We need the pivot that ties an arm latch to the frame of a folding drone. A latch stud pulls on it with 900 N, and swings 18° about it when the latch is thrown open.

Take the stud's axis as datum. The pivot lies across it in two cast aluminium ribs, each 5.8 mm thick, with an 11.3 mm slot between them for the stud. A bore of 8.05 mm runs in line through both ribs and on up to the frame's top face, 42 mm above the datum; the part goes in from there. At the two rear arms the frame's casting is upside down, and the bore opens underneath. The stud ends in an M4 thread that reaches 3 mm past the pivot's axis. Whoever assembles it must be able to line the two up from the top of the bore. Expect fertiliser dust and daily hosing. 12,000 a year.

The part is a plain barrel with a cross thread, so I turn it from bar. It is 7.96 mm across, which lets it swing in the 8.05 bore, and 23 mm long, which just spans both ribs. The M4 thread goes right through at mid-length.

That thread is the weak section. With 900 N at the middle of a 17.1 mm span, the bending moment is 900 × 17.1 / 4 = 3850 N mm. The hole leaves a section modulus of about 14 mm³, so the stress is near 270 MPa. Stainless 420, hardened and ground, carries that with ease, resists the dust fairly well and is hard right through where it swings. Pressure on the ribs is only 450 / (8 × 5.8) = 10 MPa.

A slot 1.5 mm wide and deep in the top end takes a screwdriver down the bore, to turn the thread toward the stud. The slot sets only the angle: the bore runs clear through both ribs, and nothing in it stops the barrel at the right height or keeps it there until the stud is in. So I have it fitted with a magnetised screwdriver, which works on 420 and easily holds the barrel's 8 g. The slot's floor lies 10 mm above the datum and the frame's face 42 mm, so the screwdriver is marked 32 mm from its tip; with that mark level with the face, the thread lies at the stud's height. The screwdriver stays in the slot until the stud has caught the thread. Both ends are chamfered to enter the ribs.

The model, in build123d:

```python
"""Anchor pin."""

from collections import namedtuple
from functools import cache
from build123d import *

Bore = namedtuple("Bore", "at along d depth tapped", defaults=[False])
PITCH = {2: 0.4, 3: 0.5, 4: 0.7, 5: 0.8, 6: 1, 8: 1.25}
X = Vector(1, 0, 0)
Z = Vector(0, 0, 1)
CUT = Mode.SUBTRACT
PIN_D = 8
ANCHOR_L = 23


def facing(point, way):
    """The place at that point whose z is that way."""
    return Plane(Vector(*point), z_dir=way).location


def outline(points, plane=Plane.XY):
    """A face through corners (x, y), or (x, y, radius) for a rounded one."""
    with BuildSketch() as sketch:
        corners = [p[:2] for p in points]
        turn = sum(a[0] * b[1] - a[1] * b[0] for a, b in zip(corners, corners[1:] + corners[:1]))
        Polygon(*(corners if turn > 0 else corners[::-1]), align=None)
        for x, y, radius in (p for p in points if len(p) == 3):
            fillet(sketch.vertices().sort_by_distance((x, y, 0))[0], radius)
    return plane * sketch.sketch


def block(x, y, z, mode=Mode.ADD):
    with Locations((sum(x) / 2, sum(y) / 2, sum(z) / 2)):
        Box(abs(x[1] - x[0]), abs(y[1] - y[0]), abs(z[1] - z[0]), mode=mode)


def turned(profile, mode=Mode.ADD, at=(0, 0)):
    """Revolves corners (radius, z) about an upright axis."""
    revolve(Pos(*at) * outline(profile, Plane.XZ), Axis((*at, 0), Z), mode=mode)


def drilled(holes):
    """Drills holes to their full depth, with the drill's point; a tapped one is drilled two pitches deeper."""
    for at, along, d, depth, tapped in holes:
        core, floor = (d - PITCH[d], depth + 2 * PITCH[d]) if tapped else (d, depth)
        steps = [(d / 2, depth), (core / 2, depth)] if tapped else []
        with BuildPart(mode=Mode.PRIVATE) as drill:
            turned([(0, -0.5), (d / 2, -0.5), *steps, (core / 2, floor), (0, floor + 0.3 * core)])
        add(facing(at, along) * drill.part, mode=CUT)


CROSS_THREAD = Bore((-PIN_D / 2, 0, 0), X, 4, PIN_D + 1, True)
DRIVER_SLOT = 1.5


def barrel_profile(length):
    return [(PIN_D / 2 - 0.5, -length / 2), (PIN_D / 2 - 0.02, -length / 2 + 0.5), (PIN_D / 2 - 0.02, length / 2 - 0.5), (PIN_D / 2 - 0.5, length / 2)]


@cache
def make_anchor_pin():
    """A magnetised screwdriver in its slot, marked 32 from its tip, holds the thread in line with the stud."""
    with BuildPart() as barrel:
        turned([(0, -ANCHOR_L / 2), *barrel_profile(ANCHOR_L), (0, ANCHOR_L / 2)])
        block((-PIN_D, PIN_D), (-DRIVER_SLOT / 2, DRIVER_SLOT / 2), (ANCHOR_L / 2 - DRIVER_SLOT, ANCHOR_L), CUT)
        drilled([CROSS_THREAD])
    return barrel.part


result = make_anchor_pin()
```
